One pin in a timber grapple carries both the cylinder's base (126 kN) and a timing link (up to 173 kN).

Positions run from the outer face of the far plate. All fixed bores are 45 H7:
- Far plate with pad: 0 to 25.05 mm.
- Cylinder eye, in bronze-lined bushes: 26.3 to 127.9 mm.
- Middle plate with pad: 129.15 to 154.2 mm.
- Link, in a bush: 155.45 to 193.55 mm.
- Near plate with pad and locking boss: 194.8 to 238 mm.

An M10 screw crosses the boss at 225.5 mm. The pin must not stand out at either end.

It goes in and comes out from the boss's side, in a dealer's yard, often rusted. The fitter has to line it up blind with the screw. The eyes swing about 100° with grit in the grease. 400 a year.

A swinging, gritty joint wants a hard skin over a tough core, so the pin is 42CrMo4, turned, induction hardened and ground to 44.92 mm. That leaves about 0.1 mm of play in the 45 mm bores. In double shear the link gives 173,000/2/1,503 = 58 MPa, at the section that the end of the puller hole weakens.

At 237.5 mm long, it ends flush with the far plate and 0.5 mm inside the boss. Both ends have a 1.5 mm chamfer to lead it through the plates.

The cross hole is 11 mm, 12 mm from the end, so the M10 screw passes freely. One mouth is countersunk to catch its point. A 5 mm wide slot across the end lets the fitter turn the pin until the holes line up.

For removal there is an M12 puller thread in the same end. It starts 20 mm deep, behind the cross hole, so the screw can't damage it.

The part in CadQuery (millimetres):

```python
"""Base pin. z = 0 is the end in the locking boss, and z runs toward the far plate, whose outer face is at z = 237.5. The cross screw comes in from +x."""

import cadquery as cq

SIDE_PLAY = 1.25  # on either side of a boss or an eye
CHEEK_Y = 160
PIN_D = 44.92
PIN_CHAMFER = 1.5
PIN_END = 12  # from the end of a pin to its cross screw
PULLER_D = 12
PULLER_DEEP = 38
PULLER_DRILL, PULLER_DRILL_DEEP = 10.2, 43
PULLER_MOUTH_D, PULLER_MOUTH_DEEP = 13.5, 20  # the thread starts behind the cross hole
PIN_SLOT_W, PIN_SLOT_DEEP = 5, 3  # to turn the pin until its cross hole lies in line
PIN_SINK = 1.5  # leads the screw into the cross hole
BUSH_FLANGE_T = 2.5
BUSH_RECESS = 1.25
BOSS_L = 57
BOSS_COLLAR_L = 6
LEVER_T = 12.7
COLLAR_H = 25
SCREW_HOLE = 11
INNER_BOSS_Y = CHEEK_Y  # the collars of the inner jaw's bosses lie on the outside of the cheeks
BOSS_ROOM = BUSH_FLANGE_T - BUSH_RECESS + SIDE_PLAY  # from the end of a boss to the jaw
LEVER_Y = INNER_BOSS_Y + BOSS_COLLAR_L - BOSS_L - BOSS_ROOM - LEVER_T  # inner faces of the far and near levers
PIN_OUT = COLLAR_H / 2 + PIN_END  # how far a crank pin stands out of its lever
BASE_PIN_L = 2 * (LEVER_Y + LEVER_T) + PIN_OUT

length = BASE_PIN_L

# mouth, thread and 118 degree drill point, as a half section (radius, z)
puller = (
    cq.Workplane("XZ")
    .polyline([
        (0, 0),
        (PULLER_MOUTH_D / 2, 0),
        (PULLER_MOUTH_D / 2, PULLER_MOUTH_DEEP),
        (PULLER_D / 2, PULLER_MOUTH_DEEP + 0.3 * (PULLER_MOUTH_D - PULLER_D)),
        (PULLER_D / 2, PULLER_DEEP),
        (PULLER_DRILL / 2, PULLER_DEEP),
        (PULLER_DRILL / 2, PULLER_DRILL_DEEP),
        (0, PULLER_DRILL_DEEP + 0.3 * PULLER_DRILL),
    ])
    .close()
    .revolve(360, (0, 0), (0, 1))
)

piece = (
    cq.Workplane("XY")
    .circle(PIN_D / 2)
    .extrude(length)
    .edges("%CIRCLE")
    .chamfer(PIN_CHAMFER)
    .cut(puller)
    .copyWorkplane(cq.Workplane("YZ", origin=(PIN_D / 2, 0, 0)))
    .pushPoints([(0, PIN_END)])
    .cskHole(SCREW_HOLE, SCREW_HOLE + 2 * PIN_SINK, 90)
    .cut(cq.Workplane("XY").box(PIN_SLOT_W, 2 * PIN_D, 2 * PIN_SLOT_DEEP))
)

result = piece
```
